- Side lid of a sealed, tilting camera head in a dripping tunnel. Camera and tilt motor are mounted on it, so they come out with it.
- Datum: the tilt axis; y to the rear, z up.
- Head: round recess 89.2 across and 3 deep; O-ring 84 × 2 in a groove 1.5 deep under the lid's edge; six M3 inserts on a 75 circle, the first at 30° from y.
- On the axis: a hollow pivot, 10 mm, glued in; a membrane vent plug closes its bore.
- Inside: camera block, 110 g, M3 threads at y −14, z ±14. Geared motor, 73 g, with sealed output shaft, axis at y 28, pilot 8 × 2.5, M3 threads at z ±8.5; its pinion runs outside, round a fixed gear.
- A fixed arm passes 1 mm outside the lid.
- Tilt torque 0.26 N m. One per robot, 60 a year.

With an arm passing 1 mm away, nothing may stand proud of the outer face except pivot and pinion. All ten screws are countersunk from outside. A 3 mm sheet fills the recess flush and still leaves 1.3 mm under a 1.7 mm countersink.

The blank is a disc of 5052, laser-cut to 88.8 mm. That covers the O-ring out to its 88 mm and leaves 0.2 mm all round in the recess. The ring is squeezed from 2 to 1.5, a quarter.

Two holes matter for the gear mesh: 10.05 for the pivot and 8 for the motor's pilot, 28 apart. Laser edges aren't good enough for them, so they are reamed in the jig that also places the screw holes.

All ten screws and the motor's pilot pass through the lid inside the O-ring and are themselves leak paths. They have to be bedded in sealant at assembly.

CAD program (FreeCAD, mm):

```python
"""Head lid. Here x is the brief's y (to the rear) and y its z (up); z points outward along the tilt axis, from 0 at the lid's inner face."""

import math
import FreeCAD as App
import Part
from FreeCAD import Vector

BOTH = (-1, 1)
CLEAR = {2.5: 2.9, 3: 3.4, 4: 4.5, 5: 5.5, 6: 6.6, 8: 9}
SINK = 6.8  # countersink for ISO 10642 M3
MODULE = 0.8
PINION_TEETH = 18
TILT_TEETH = 52
TILT_CENTRES = MODULE * (PINION_TEETH + TILT_TEETH) / 2
LID_D = 88.8
LID_T = 3
LID_PCD = 75
LID_SCREWS = 6
BLOCK_FEET = [(-14, -14), (-14, 14)]
STEPPER_SCREWS = 8.5
TILT_PILOT = 8


def circle_of(count, pcd, first=0):
    """Points evenly spaced on a pitch circle."""
    turns = [math.radians(first + 360 * k / count) for k in range(count)]
    return [(pcd / 2 * math.cos(t), pcd / 2 * math.sin(t)) for t in turns]


def rod(d, z0, z1, x=0, y=0):
    return Part.makeCylinder(d / 2, z1 - z0, Vector(x, y, z0))


def sunk_hole(x, y, d, sink):
    """Cutter for a through hole with a 90 degree countersink in the outer face."""
    deep = (sink - d) / 2
    mouth = Part.makeCone(d / 2, sink / 2, deep, Vector(x, y, LID_T - deep))
    return rod(d, 0, LID_T - deep, x, y).fuse(mouth)


LID_SPOTS = circle_of(LID_SCREWS, LID_PCD, 30)
TILT_MOTOR_SCREWS = [(TILT_CENTRES, s * STEPPER_SCREWS) for s in BOTH]
LID_HOLES = [sunk_hole(x, y, CLEAR[3], SINK) for x, y in LID_SPOTS + BLOCK_FEET + TILT_MOTOR_SCREWS]
LID_HOLES += [rod(TILT_PILOT, 0, LID_T, TILT_CENTRES, 0), rod(10.05, 0, LID_T)]

part = rod(LID_D, 0, LID_T)
for hole in LID_HOLES:
    part = part.cut(hole)

result = part.removeSplitter()
Part.show(result)
```
